I need the impeller for a pool cleaner's suction pump. It should lift 15 m³/h straight up at 2,800 rpm, against roughly 6.4 kPa, an estimate for inlet, clean filter and outlet. The motor gives 0.22 N m, and you may choose the direction of rotation.

The shaft points up. It is 8 mm across, with a flat that leaves 7 mm, and has an M4 right-hand thread in its end. Zero is where the flat begins; the shaft ends at 16 mm. The duct round it is 68.8 mm across at 5 mm height and 68.6 mm at 14 mm. Fixed vanes begin at 28 mm, and the shaft seal's housing ends at −15 mm.

The water has passed a felt but is chlorinated, and fine sand gets through when a filter is torn. We make 20,000 robots a year.

Through this duct 15 m³/h moves at about 1.2 m/s, which is 25 mm for each turn at 2,800 rpm. The blades start with that pitch, so they meet the water edge on, and steepen to 40 mm at the trailing edge. A trailing pitch of 65 mm would be too steep for the motor: at 15 m³/h, water that left along such blades would take 0.44 N m, and with its usual lag behind them still about 0.33 N m, where the motor gives 0.22 N m. With the same lag, 40 mm takes about 0.18 N m, which leaves 0.04 N m for the friction of blades and seal, and gives 12 kPa before losses. The pressure they reach and the torque they take are still to be tested in a tank.

Four blades of 70° cover 280° and don't overlap seen from above, so two mould halves can part along them without slides. A hub that was widest only at the blades' middle would catch both halves by 0.1 mm, so it is a straight 14.5 mm from 4 to 12.3 mm height, past both edges of the blades, and tapers only above and below them. Their radius of 33.4 mm leaves 0.9 mm to the duct. They thicken toward the hub and thin toward both edges. Glass-filled PP is stiff enough to hold that gap and indifferent to chlorine.

The hub is 14.5 mm across and 19 mm high. A D-shaped seat 16 mm deep takes the shaft, and the last 3 mm lies under the M4 screw's head. The impeller turns anticlockwise seen from above, so its drag tightens the screw.

The model, in CadQuery:

```python
"""Impeller. A left-hand propeller: it lifts the water when it turns anticlockwise, seen from above, so that its drag tightens its screw."""

import math
import cadquery as cq

DRAFT = math.tan(math.radians(0.6))
M4_CLEAR = 4.5
SHAFT_D = 8
SHAFT_FLAT = 7
PUMP_CUT = 16
IMPELLER_R = 33.4
IMPELLER_HUB = 14.5
IMPELLER_H = 19
BLADES = 4
BLADE_SPAN = 70
BLADE_Z = 5
LEADING_PITCH, TRAILING_PITCH = 25, 40  # the leading edge meets the rated flow edge on; a much steeper trailing edge would overload the motor
BLADE_FOIL = (0.35, 0.85, 1, 1, 0.85, 0.65, 0.5)  # shares of the full thickness, from the leading to the trailing edge
BLADE_END = BLADE_Z + (LEADING_PITCH + TRAILING_PITCH) / 2 * BLADE_SPAN / 360  # the hub is straight from below BLADE_Z to above this, so that the mould parts along the blades


def turned(*outline):
    """Revolves an outline of radii and heights about z."""
    return cq.Workplane("XZ").polyline(outline).close().revolve(360, (0, 0, 0), (0, 1, 0))


def polar(radius, degrees):
    return radius * math.cos(math.radians(degrees)), radius * math.sin(math.radians(degrees))


def flat_bore(deep):
    """The seat for an 8 mm motor shaft with its flat toward +x."""
    tip = (SHAFT_D + 0.06) / 2
    flat = SHAFT_FLAT - SHAFT_D / 2 + 0.03
    widening = DRAFT * deep
    keep = (
        cq.Workplane("XZ")
        .polyline([(-2 * SHAFT_D, 0), (flat + widening, 0), (flat, deep), (-2 * SHAFT_D, deep)])
        .close()
        .extrude(2 * SHAFT_D, both=True)
    )
    return turned((0, 0), (tip + widening, 0), (tip, deep), (0, deep)).intersect(keep)


def blade_sections(outline, shares=(1,) * len(BLADE_FOIL)):
    """An outline of radii and heights, carried along one blade's helix, whose pitch grows evenly; shares scale the heights."""
    sections = []
    for k, share in enumerate(shares):
        along = k / (len(shares) - 1)
        turn, rise = (1 - along) * BLADE_SPAN, (LEADING_PITCH + (TRAILING_PITCH - LEADING_PITCH) * along / 2) * along * BLADE_SPAN / 360
        plane = cq.Plane(origin=(0, 0, BLADE_Z + rise), xDir=(*polar(1, turn), 0), normal=(*polar(1, turn - 90), 0))
        section = cq.Workplane(plane).polyline([(r, share * up) for r, up in outline]).close()
        sections.append(section.val())
    return sections


r = IMPELLER_HUB / 2
blade = cq.Workplane(
    obj=cq.Solid.makeLoft(blade_sections([(r - 1, -1.3), (IMPELLER_R, -0.9), (IMPELLER_R, 0.9), (r - 1, 1.3)], BLADE_FOIL))
)

impeller = turned((0, 0), (r - 0.3, 0), (r, BLADE_Z - 1), (r, BLADE_END + 1), (r - 0.3, IMPELLER_H - 1), (r - 1.2, IMPELLER_H), (0, IMPELLER_H))
for k in range(BLADES):
    impeller = impeller.union(blade.rotate((0, 0, 0), (0, 0, 1), k * 360 / BLADES))
impeller = impeller.cut(flat_bore(PUMP_CUT))
impeller = impeller.cut(cq.Workplane("XY").circle(M4_CLEAR / 2).extrude(IMPELLER_H))

result = impeller
```
